- Left front corner of a cabinet's shell. A counterweight runs behind it, and it carries the gear of the sliding window.
- Datum: x leftwards from the cabinet's middle; v up the front, which leans back 7°, from the floor line; depth behind the front face.
- Shell: side wall's outer face at x 600, liner's inner face and front frame's edge at x 589; all end here. The roof lies 1493.5 mm above the floor.
- Counterweight with glides: x 601 to 674.5, depth 2.2 to 55.8. A separate strip closes the space at depth 56.5 to 58.
- Pulley and bracket dip in at x 620 to 644, v 1422 to 1494.
- M5 studs (x; v): track 630; 200, 760, 1320. Bracket 656; 1444, 1472. Fairing 666; 760, 1122, 1400, and 638; 86.
- Pulley load: 67 N of glass + 67 N of counterweight = 134 N.
- Wiped with ethanol, bleach.
- 2,000 left-hand pieces a year.

The post closes the shell's corner and makes two walls of the counterweight's shaft. It is an angle of 1.5 mm 304, laser cut and folded once. A third folded side would close round the brake's punch, so the shaft's rear wall stays a separate strip.

The front is 88 mm wide, from the liner's inner face at x 589 to x 677, and covers the front edges of liner and side wall for the seams. The side is 58 mm deep and ends level with the closing strip. Inside, the glides keep 1 mm of play on each side and 0.7 mm at front and rear.

With so little room, no screw head may stand inside. The nine 5 mm holes therefore take clinched studs, whose heads lie flush.

An opening of 29 × 76 mm lets the pulley dip into the shaft, so that the rope drops in line with the weight. It clears pulley, screw and bracket by at least 1 mm.

Both ends are cut level, 7° off square, to suit floor and roof.

CAD program (CadQuery, mm):

```python
"""Left post. Front corner; a counterweight runs inside it.

Drawn as the right-hand piece and mirrored at the end. The model's x runs to the right,
so the left post lies at minus x; y is v, and z is minus the depth.
"""

import math
import cadquery as cq

T = 1.5
CLINCH_STUD = 5  # hole for an M5 self-clinching stud
SLOPE = 7
HEIGHT = 1495
ROOF = HEIGHT - T
POST_X = 677
POST_DEEP = 58
ZONE = 589
TRACK_V = 760
TRACK_STUDS = (-560, 0, 560)
ROPE_X = 630
PULLEY_V = 1458
BRACKET_STUDS = [(26, -14), (26, 14)]  # from the pulley
TAB_STUD = (638, 86)
STUD_X, STUD_VS = 666, (760, 1122, 1400)  # fairing studs; the middle one carries the cover's catch
POST_STUDS = {"Track stud": [(ROPE_X, TRACK_V + v) for v in TRACK_STUDS], "Bracket stud": [(ROPE_X + x, PULLEY_V + v) for x, v in BRACKET_STUDS],
              "Tab stud": [TAB_STUD], "Fairing stud": [(STUD_X, v) for v in STUD_VS]}

slope = math.radians(SLOPE)
floor = cq.Plane(origin=(0, 0, 0), xDir=(1, 0, 0), normal=(0, math.cos(slope), math.sin(slope)))

# folded sheet, inside radius T
post = (
    cq.Workplane("XZ", origin=(0, 2, 0))
    .moveTo(POST_X, -POST_DEEP)
    .lineTo(POST_X, -2 * T)
    .tangentArcPoint((POST_X - 2 * T, 0), relative=False)
    .lineTo(ZONE, 0)
    .lineTo(ZONE, -T)
    .lineTo(POST_X - 2 * T, -T)
    .tangentArcPoint((POST_X - T, -2 * T), relative=False)
    .lineTo(POST_X - T, -POST_DEEP)
    .close()
    .extrude(-HEIGHT - 30)
)

# sloped ends
between = (
    cq.Workplane(floor)
    .workplane(offset=2)
    .rect(3 * POST_X, 3 * POST_X)
    .extrude(ROOF - 0.1 - 2)  # root gap of the seam
)
post = post.intersect(between)

# the pulley dips through here
window = (
    cq.Workplane("XY")
    .moveTo(ROPE_X + 0.5, PULLEY_V)
    .rect(29, 76)
    .extrude(-T)
)
studs = (
    cq.Workplane("XY")
    .pushPoints([place for places in POST_STUDS.values() for place in places])
    .circle(CLINCH_STUD / 2)
    .extrude(-T)
)
post = post.cut(window).cut(studs)

result = post.mirror("YZ")
```
